Between a robot's tool spacer and a spot welding gun we need a mount that fits two different guns.

Datum: the spacer's end face and axis. The spacer is 150 mm across with a 100 mm bore, and has a 6 mm dowel 62.5 mm off centre, toward one of the gun's side plates and midway between two of the screws. Six M10 screws on a 125 mm circle clamp the mount down. Each runs in an insulating bush, 12 mm outside with a 21 mm collar, because the mount carries the gun's potential and the screws must not.

Each gun has two side plates, 100 mm apart inside. They have M10 screw holes at −66, 0 and 66 mm and 8 mm dowels at ±50 mm, all 37 mm above the datum. The gun and its hoses weigh up to 80 kg, and the wrist can jerk them with about 1,060 N m.

The mount turns a round joint into two flat flanks. A foot 150 × 160 mm and 20 mm thick sits on the spacer, and a block 100 mm wide rises from it between the gun's plates, to a total height of 50 mm.

A pilot 99.9 mm across and 6 mm high centres it in the spacer, and the dowel sets its angle. The six screw holes are 12.5 mm for the bushes. Their 24 mm counterbores leave a 9 mm floor and keep collar and washer away from the metal. Four of them bite into the block's flanks, but stay over 3 mm from the dowel holes.

Each flank has three M10 threads 20 mm deep, and two dowel holes that take the shear and let a gun return to its place.

7075-T6 gives strong threads at low weight. Milling from a block takes four set-ups, and at 400 a year it saves a pattern.

The model, in build123d:

```python
"""Gun mount. z = 0 is the face of the robot's tool flange; the datum, the spacer's end face, is at z = 135. The flanks face -x and +x."""

import math
from collections import namedtuple
from functools import cache
from build123d import *

Feature = namedtuple("Feature", "kind side face spots size depth")
PIPE = 9.73  # Rp 1/8 of ISO 7-1, for taper plugs and fittings
PITCH = {3: 0.5, 4: 0.7, 5: 0.8, 6: 1, 8: 1.25, PIPE: 0.907, 10: 1.5, 12: 1.75, 14: 1.5, 16: 2, 20: 2.5}  # ISO 261; M14x1.5 is the port thread of ISO 6149
TAP_DRILL = {3: 2.5, 4: 3.3, 5: 4.2, 6: 5, 8: 6.8, PIPE: 8.8, 10: 8.5, 12: 10.2, 14: 12.5, 16: 14, 20: 17.5}
CENTRE = [(0, 0)]


def drilled(side, face, spots, d, depth):
    return Feature("drill", side, face, spots, d, depth)


def tapped(side, face, spots, thread, depth, through=False):
    return Feature("tap through" if through else "tap", side, face, spots, thread, depth)


def dowelled(side, face, spots, tight=True):
    """Reamed holes: a dowel is pressed into a tight one, and slides into the other."""
    return Feature("ream", side, face, spots, DOWEL[0] + (-PRESS if tight else PRESS), DOWEL_DEPTH)


def reamed(side, face, spots, d, depth):
    return Feature("ream", side, face, spots, d, depth)


def reamer_drill(d):
    """The stock drill that goes before a reamer."""
    return round(d - (0.2 if d <= 13 else 0.5), 1)


def milled(side, face, corners, depth):
    return Feature("pocket", side, face, CENTRE, corners, depth)


def sign(side):
    return 1 if side[0] == "+" else -1


def polar(radius, angle, at=(0, 0)):
    return at[0] + radius * math.cos(math.radians(angle)), at[1] + radius * math.sin(math.radians(angle))


def circle_of(count, pitch_d, first=0, at=(0, 0)):
    return [polar(pitch_d / 2, first + k * 360 / count, at) for k in range(count)]


def grid(us, vs):
    return [(u, v) for u in us for v in vs]


def box(u0, u1, v0, v1, r=0):
    return [(u0, v0, r), (u1, v0, r), (u1, v1, r), (u0, v1, r)]


LEAD_IN = 0.5
SEAL_LEAD = 1, 1 / math.tan(math.radians(30))  # where an O-ring or a lip passes: a side, and along the axis
PRESS = 0.02
DOWEL, DOWEL_DEPTH = (6, 14), 8  # ISO 8734
REAMER_LEAD = 1.5  # a reamed hole is drilled so much deeper
PILOT_PLAY = 0.1
TOOL_BOLTS = circle_of(6, 125, 30)
TOOL_DOWEL = [polar(62.5, 0)]
DRUM_END = 135
DRUM_BORE = 100
GUN_SPIGOT_H = 6  # height of the pilot that centres the mount in the spacer
MOUNT, MOUNT_FOOT, MOUNT_H = box(-75, 75, -80, 80, 12), 20, 50
GUN_W = 100
BUSH_HOLE = 12.5
BUSH_SEAT = DRUM_END + 9
MOUNT_SCREWS, MOUNT_LEVEL = (-66, 0, 66), DRUM_END + 37
MOUNT_STEPS = [milled("+Z", DRUM_END + MOUNT_H, box(s * GUN_W / 2, s * 90, -100, 100, 10), MOUNT_H - MOUNT_FOOT) for s in (1, -1)]
MOUNT_CUTS = [Feature("sink", "+Z", DRUM_END + MOUNT_H, TOOL_BOLTS, 24, DRUM_END + MOUNT_H - BUSH_SEAT), drilled("+Z", BUSH_SEAT, TOOL_BOLTS, BUSH_HOLE, BUSH_SEAT - DRUM_END),
              *(tapped(side, sign(side) * GUN_W / 2, grid(MOUNT_SCREWS, [MOUNT_LEVEL]), 10, 20) for side in ("+X", "-X")), dowelled("-Z", DRUM_END, TOOL_DOWEL, False)]
TAPER = 0.1
GUN_DOWEL = 8
GUN_DOWEL_DEPTH = 13
MOUNT_DOWELS = (-50, 50)


def dowel_seats(side, face, spots, depth=GUN_DOWEL_DEPTH):
    return reamed(side, face, spots, GUN_DOWEL + PRESS, depth)


MOUNT_CUTS += [dowel_seats(side, sign(side) * GUN_W / 2, grid(MOUNT_DOWELS, [MOUNT_LEVEL])) for side in ("+X", "-X")]
AXES = {"X": Vector(1, 0, 0), "Y": Vector(0, 1, 0), "Z": Vector(0, 0, 1)}
CUT = Mode.SUBTRACT


def way(side):
    return AXES[side[1]] * sign(side)


def plane(axis, level):
    return {"X": Plane.YZ.offset(level), "Y": Plane.XZ.offset(-level), "Z": Plane.XY.offset(level)}[axis]


def spot_at(side, level, spot):
    return plane(side[-1], level).from_local_coords((*spot, 0))


def rounded(corners, closed=True):
    """Each corner (u, v, radius) as its point, or as start, middle and end of its arc."""
    points, out = [Vector(*c[:2]) for c in corners], []
    for k, (corner, p) in enumerate(zip(corners, points)):
        if len(corner) < 3 or not corner[2] or not closed and k in (0, len(points) - 1):
            out.append([p])
            continue
        a, b = (points[k - 1] - p).normalized(), (points[(k + 1) % len(points)] - p).normalized()
        half, r = math.radians(a.get_angle(b)) / 2, corner[2]
        out.append([p + a * (r / math.tan(half)), p + (a + b).normalized() * (r / math.sin(half) - r), p + b * (r / math.tan(half))])
    return out


def outline(corners):
    """A sketch from its corners (u, v) or (u, v, radius)."""
    turn = sum(a[0] * b[1] - b[0] * a[1] for a, b in zip(corners, corners[1:] + corners[:1]))
    spans = rounded(corners if turn > 0 else corners[::-1])
    edges = []
    for span, following in zip(spans, spans[1:] + spans[:1]):
        if len(span) == 3:
            edges.append(Edge.make_three_point_arc(*span))
        if (span[-1] - following[0]).length > 1e-6:
            edges.append(Edge.make_line(span[-1], following[0]))
    return Face(Wire(edges))


def disc(d, at=(0, 0)):
    with BuildSketch() as sketch:
        with Locations(at):
            Circle(d / 2)
    return sketch.sketch


def pad(shape, axis, start, end, mode=Mode.ADD):
    """Extrudes a sketch, or an outline given by its corners, between two levels."""
    sketch = outline(shape) if isinstance(shape, list) else shape
    extrude(plane(axis, min(start, end)) * sketch, abs(end - start), dir=AXES[axis], mode=mode)


def turned(profile, axis="Z", mode=Mode.ADD):
    """Revolves corners (radius, level) about an axis through the origin."""
    across = AXES["Y" if axis == "X" else "X"]
    revolve(Plane((0, 0, 0), x_dir=across, z_dir=across.cross(AXES[axis])) * outline(profile), Axis((0, 0, 0), AXES[axis]), mode=mode)


@cache
def cutter(kind, d, depth):
    """What a round feature takes away, from z = 0 downward."""
    if kind in ("spigot", "collar", "groove"):
        profile = box(d[0] / 2, d[1] / 2, -depth, 0)
    elif kind == "tap":
        core, floor = TAP_DRILL[d] / 2, depth + 2 * PITCH[d]
        profile = [(0, 0), (d / 2, 0), (d / 2, -depth), (core, -depth), (core, -floor), (0, -floor - core * math.tan(math.radians(20)))]
    elif kind == "ream":
        core, floor = reamer_drill(d) / 2, depth + REAMER_LEAD
        profile = [(0, 0), (d / 2, 0), (d / 2, -depth), (core, -depth), (core, -floor), (0, -floor - core * math.tan(math.radians(20)))]
    elif kind == "socket":
        profile = [(0, 0), (d[0] / 2, 0), (d[1] / 2, (d[1] - d[0]) / TAPER), (d[1] / 2, -depth), (0, -depth)]
    elif kind in ("seat", "gland"):
        wide, deep = SEAL_LEAD if kind == "gland" else (LEAD_IN, LEAD_IN)
        profile = [(0, 0), (d / 2 + wide, 0), (d / 2, -deep), (d / 2, -depth), (0, -depth)]
    else:
        profile = box(0, d / 2, -depth, 0)
    with BuildPart() as tool:
        turned(profile)
    return tool.part


def machine(*features):
    holes = []
    for f in features:
        if f.kind in ("face", "pocket"):
            pad(f.size, f.side[1], f.face, f.face - sign(f.side) * f.depth, CUT)
        else:
            holes += [Plane(spot_at(f.side, f.face, spot), z_dir=way(f.side)) * cutter(f.kind, f.size, f.depth) for spot in f.spots]
    if holes:
        add(holes, mode=CUT)


with BuildPart() as mount:
    pad(MOUNT, "Z", DRUM_END, DRUM_END + MOUNT_H)
    pad(disc(DRUM_BORE - PILOT_PLAY), "Z", DRUM_END - GUN_SPIGOT_H, DRUM_END)
    machine(*MOUNT_STEPS, *MOUNT_CUTS)

result = mount.part
```
